Design the lower cover of a drone's motor pod, which also cools the speed controller inside. Measure from the motor's axis and the circuit board's underside, with x pointing outward along the arm. The pod's printed rim, 72 mm outside and 68 inside, ends 4 mm below the board, with a few tenths of scatter. On the arm's side the pod's neck hangs lower than this rim, and leaves the cover a round recess 71 mm across, centred on the motor's axis. Board and pod take three 2.9 mm screws at 28 mm radius, at 90, 210 and 330 degrees, and the board must end up clamped.

The transistors' heat leaves through an area 40 mm along x by 20, centred at y = -7.3, by way of a 1 mm soft pad that should be squeezed to 0.8. Rotor wash passes outside. When the arm is folded, a rubber foot with an 8.4 mm tip rests at x = 26 on the outer face, 7 mm below the board, with about 2 N. Yearly need: 180.

Heat has to cross from the pad to the outside air in one piece of metal, so I mill it from 6061 and anodise it black.

Two heights matter most. Three 6.6 mm bosses touch the board, and the pedestal under the hot area stops 0.8 mm lower. Both are cut from the same side, so this step alone sets the pad's squeeze. The outer flange stays 0.6 mm below the pod's rim. If it touched the rim first, the screws would clamp the pod and leave the board loose.

A 67.4 mm pilot enters the 68 mm bore by 1 mm and centres the cover. The pedestal runs into the two bosses beside it, which avoids narrow gaps for the cutter.

Seven grooves, 3 mm wide and 1.5 deep, add surface underneath and leave 2.5 mm of the 4 mm base. They end at x = 18, while the foot's tip begins at 21.8, so it lands on plain metal.

The part in CadQuery (millimetres):

```python
"""Heat sink. The origin is on the motor's axis, 8 mm above the board's underside (ESC_Z); z points up, toward the board."""

import math
import cadquery as cq

CLEAR = {2.5: 2.9, 3: 3.4, 4: 4.5}
POD_R = 36
POD_WALL = 2
POD_LOW = -12
POD_BOSS_R, POD_BOSSES = 28, (90, 210, 330)
SINK_LOW = -15
SINK_PILOT = -11
SINK_BOSS = 6.6
ESC_Z = -8
SINK_GAP = 0.6  # the sink's rim stands clear of the pod's, so that its screws clamp the board between the bosses
PEDESTAL = (40, 20)
PAD_GAP = 0.8
FIN_PITCH, FIN_GAP, FIN_DEPTH, FINS, FIN_LEN = 6, 3, 1.5, 7, 36


def polar(radius, angle):
    return radius * math.cos(math.radians(angle)), radius * math.sin(math.radians(angle))


def level(z):
    """The horizontal workplane at that height."""
    return cq.Workplane("XY", origin=(0, 0, z))


POD_SCREWS = [polar(POD_BOSS_R, angle) for angle in POD_BOSSES]
PEDESTAL_Y = POD_SCREWS[-1][1] + (PEDESTAL[1] - SINK_BOSS) / 2

(x, y), ledge = POD_SCREWS[-1], POD_LOW - SINK_GAP
pedestal_height = ESC_Z - PAD_GAP - SINK_PILOT

pedestal = (  # it runs out into the two bosses beside it
    level(SINK_PILOT)
    .center(0, PEDESTAL_Y)
    .rect(*PEDESTAL)
    .extrude(pedestal_height)
    .union(level(SINK_PILOT).center(0, y).slot2D(2 * x + SINK_BOSS, SINK_BOSS).extrude(pedestal_height))
    .edges("|Z")
    .filter(lambda corner: corner.Center().y > y + 0.1 and abs(corner.Center().x) < x - 1)
    .fillet(3.2)
)

sink = (
    level(SINK_LOW)
    .circle(POD_R - 0.7)
    .extrude(ledge - SINK_LOW)
    .union(level(ledge).circle(POD_R - POD_WALL - 0.3).extrude(SINK_PILOT - ledge))
    .union(pedestal)
    .union(level(SINK_PILOT).pushPoints(POD_SCREWS).circle(SINK_BOSS / 2).extrude(ESC_Z - SINK_PILOT))
    .cut(level(SINK_LOW).pushPoints(POD_SCREWS).circle(CLEAR[3] / 2).extrude(ESC_Z - SINK_LOW))
    .cut(level(SINK_LOW).rarray(1, FIN_PITCH, 1, FINS).slot2D(FIN_LEN, FIN_GAP).extrude(FIN_DEPTH))
)

result = sink
```
